- Passes torque from a worm gearmotor to the turntable of a small crane.
- Datum: deck top, on the slew axis.
- Motor shaft: 8 mm, standing 16 up. It has a 3 mm key along its top 14 mm, whose outer face is 5.2 from the axis.
- Turntable: 6 mm plywood, underside 22 up. A ball ring of its own centres it, and the hub must not force it sideways.
- The table has a radial slot, 5.2 wide, for a 5 x 14 mm dowel pin that may sit 22 to 26 from the axis.
- Room: 70 mm across inside the ring, 22 high. The gearmotor's four screws stand in it: their heads reach 3.2 up, and their washers, 1 thick, come to 11 from the axis. The side is reached only before the ring is fitted.
- Torque: 3 N m, at most 7 N m, both ways.
- Dust; no seal.
- Two a year.

Since the ring centres the table, the hub should only push it round. It pushes through one pin, pressed into the flange 24 mm out, in the middle of the slot's range. At 7 N m the pin pushes with 7 / 0.024 = 290 N.

With no second pin opposite, the ring and the motor shaft also bear those 290 N sideways. The pin pushes 31 mm above the gearbox, which lies under the 6 mm deck. That is 290 x 31 = 9,000 N mm, or 180 MPa of bending in the 8 mm shaft, and with 70 MPa of torsion 217 MPa in all. A shaft of medium-carbon steel, which yields at about 350 MPa, bears it. The side load that the gearmotor's maker permits must be checked before it is bought.

So the hub as drawn does force the table sideways, which it must not. A second pin in the flange is no cure alone, for the two would hold the table to the shaft's centre across their slots. A loose aluminium disc must go between flange and table, 6 mm thick and bored 16 mm to clear the shaft and its key. Two opposite pins in the flange turn it by notches in its rim, and two pins in the disc, a quarter turn from those, turn the table by its slot and a second one opposite. Each pin then pushes with 7 / 0.048 = 146 N, and each pair cancels sideways, but for friction. The flange must sit 6 mm lower for this, which makes the hub 12 mm high.

In the hub, the key is the tighter spot: 7 N m at 4 mm is 1,750 N, on 14 x 1.2 mm of keyway side, or 104 MPa, and 122 MPa on the 12 mm that the lower hub leaves. Aluminium 6061-T6 yields at about 275 MPa.

The hub is 18 mm high and stands 2 mm clear of both deck and table. Its flange is 60 mm across and 6 mm thick, with 3.5 mm of metal outside the pin, and passes inside the ring. The barrel is 20 mm across. An M4 set screw enters it opposite the key, halfway up the part below the flange, and is tightened before the ring goes on.

It is turned, reamed and broached.

The part in FreeCAD (millimetres):

```python
"""Slew hub. The origin is on the axis in the flange's top face, 20 above the deck; z points up."""

import FreeCAD as App
import Part
from FreeCAD import Vector

LEAD_IN = 0.5
SLEW_SHAFT_D = 8
SLEW_KEY_W = 3
SLEW_KEYWAY = 5.4
SLEW_HUB_D = 20
SLEW_HUB_L = 18
SLEW_FLANGE_D = 60
SLEW_FLANGE_T = 6
HUB_SCREW_Z = -(SLEW_HUB_L + SLEW_FLANGE_T) / 2
PIN_HOLE = 4.98
PIN_R = 24


def drilled(part, points, z, d, depth):
    """Holes from height z; a negative depth goes down."""
    direction = Vector(0, 0, 1 if depth > 0 else -1)
    return part.cut([Part.makeCylinder(d / 2, abs(depth), Vector(x, y, z), direction) for x, y in points])


def round_edges(part, d, heights):
    """The circular edges of that diameter at those heights."""
    return [e for e in part.Edges if isinstance(e.Curve, Part.Circle) and abs(2 * e.Curve.Radius - d) < 0.01 and any(abs(e.Curve.Center.z - z) < 0.01 for z in heights)]


hub = Part.makeCylinder(SLEW_HUB_D / 2, SLEW_HUB_L, Vector(0, 0, -SLEW_HUB_L))
flange = Part.makeCylinder(SLEW_FLANGE_D / 2, SLEW_FLANGE_T, Vector(0, 0, -SLEW_FLANGE_T))
hub = hub.fuse(flange).removeSplitter()
hub = drilled(hub, [(0, 0)], 0, SLEW_SHAFT_D, -SLEW_HUB_L)
hub = hub.makeChamfer(LEAD_IN, round_edges(hub, SLEW_SHAFT_D, [-SLEW_HUB_L]) + round_edges(hub, SLEW_HUB_D, [-SLEW_HUB_L]) + round_edges(hub, SLEW_FLANGE_D, (0, -SLEW_FLANGE_T)))
hub = hub.cut(Part.makeBox(SLEW_KEYWAY, SLEW_KEY_W, SLEW_HUB_L, Vector(0, -SLEW_KEY_W / 2, -SLEW_HUB_L)))
hub = drilled(hub, [(PIN_R, 0)], 0, PIN_HOLE, -SLEW_FLANGE_T)
hub = hub.cut(Part.makeCylinder(4 / 2, SLEW_HUB_D, Vector(0, 0, HUB_SCREW_Z), Vector(-1, 0, 0)))

result = hub
Part.show(result)
```
